The hand-operated valve of a gas stick is shut by a spring and opened by a quarter turn of a stem with an M12 x 1.75 thread; this part houses the spring, carries the stem and clamps the valve's diaphragm. Heights count from the valve body's top face, which has an M20 x 1 thread 6.3 deep: the ring to be clamped is 18.8 across with its top at -5.2, and a push rod 14.3 across slides above it, with its spring face at -1.3 when open. The spring is 14 across and then needs 15.3 of length, at 340 N. A stop collar with a 15 bore, 9.5 deep, is to sit over the stem's thread, turn for adjustment and be locked by a set screw; the room is 31 across, no gas gets here, and 1,000 are needed a year.

Everything here lies on one axis, so the bonnet is a single turned piece with a milled hexagon. No gas touches it, and 304 is enough.

The foot presses on the ring at -5.2, while the hexagon starts 0.7 above the body. The hexagon never lands, so the tightening force goes into the diaphragm's rim. It is 24 across flats, with its corners turned to 27.5.

The spring's room is 14.4 across, which also guides the push rod. Its ceiling is at -1.3 + 15.3 = 14. Round it the neck is 17 across, with a 1.3 wall. That is 64 mm² of steel for 340 N, or about 5 MPa.

Above the ceiling come 8.5 mm of M12 thread for the stem. Outside it the post is 14.94 across, so the collar turns freely on it until it is locked, and rests on the step at 16.5. The post is 9 long in a 9.5 deep collar, so the collar sits on that step and not on the post's end.

CAD program (OpenSCAD, mm):

```openscad
// Bonnet.

$fn = 96;
eps = 0.01;

FINE = 1;
RELIEF = 1.5;
EDGE = 0.3;
PLAY = 0.06;
BOWL = 20;
LEDGE = -8;
DIAPHRAGM_T = 0.1;
DOME = 0.5;
RING_H = 2.6;
BUTTON_H = 4;
RING_Z = LEDGE + 2 * DIAPHRAGM_T;
BUTTON_Z = RING_Z + DOME;
HEX_Z = 0.7;
SPIGOT_Z = RING_Z + RING_H;
BUTTON_TOP = BUTTON_Z + BUTTON_H;
CLOSING_SPRING_FITTED = 15.3;  // 340 N open, 310 N shut; 10 bar and the dome push back with 105 N
NUT_AF = 24;
NUT_D = 27.5;
NUT_EDGE = 0.8;
NUT_TOP = 8;
NECK_D = 17;
COLLAR_Z = 16.5;
STEM_THREAD = 12;
STEM_THREAD_Z = 18;
POST_D = 15;
POST_TOP = 25.5;
SPRING_ROOM = 14.4;
PUSH_T = 2;

// every other thread has the fine pitch
function pitch(d) = d == 12 ? 1.75 : FINE;

// The threaded foot that presses the clamp ring into a valve's bowl.
function spigot() =
    let (
        r = BOWL / 2,
        root = r - 0.8 * pitch(BOWL),
        top = HEX_Z - RELIEF,
        lead = 0.6 * pitch(BOWL),
        runout = 0.45 * (r - root)
    )
    [
        [r - lead, SPIGOT_Z], [r, SPIGOT_Z + lead],
        [r, top - runout], [r - runout, top],
        [root, top], [root, HEX_Z]
    ];

function nut() =
    let (r = NUT_D / 2)
    [
        [r - NUT_EDGE, HEX_Z], [r, HEX_Z + NUT_EDGE],
        [r, NUT_TOP - NUT_EDGE], [r - NUT_EDGE, NUT_TOP]
    ];

function neck_and_post() =
    let (neck = NECK_D / 2, post = (POST_D - PLAY) / 2)
    [
        [neck, NUT_TOP],
        [neck, COLLAR_Z - EDGE], [neck - EDGE, COLLAR_Z],
        [post, COLLAR_Z],
        [post, POST_TOP - EDGE], [post - EDGE, POST_TOP]
    ];

// The bore, from the top down.
function bore() =
    let (
        thread = STEM_THREAD / 2,
        core = (STEM_THREAD - pitch(STEM_THREAD)) / 2,
        room = SPRING_ROOM / 2,
        room_top = BUTTON_TOP + PUSH_T + CLOSING_SPRING_FITTED
    )
    [
        [thread, POST_TOP], [thread, STEM_THREAD_Z - 1],
        [core, STEM_THREAD_Z - 1], [core, room_top],
        [room, room_top],
        [room, SPIGOT_Z + EDGE], [room + EDGE, SPIGOT_Z]
    ];

module flats(across, low, high) {
    translate([0, 0, low - eps])
        linear_extrude(high - low + 2 * eps)
            difference() {
                circle(across);
                circle(d = across / cos(30), $fn = 6);
            }
}

difference() {
    rotate_extrude()
        polygon(concat(spigot(), nut(), neck_and_post(), bore()));
    flats(NUT_AF, HEX_Z, NUT_TOP);
}
```
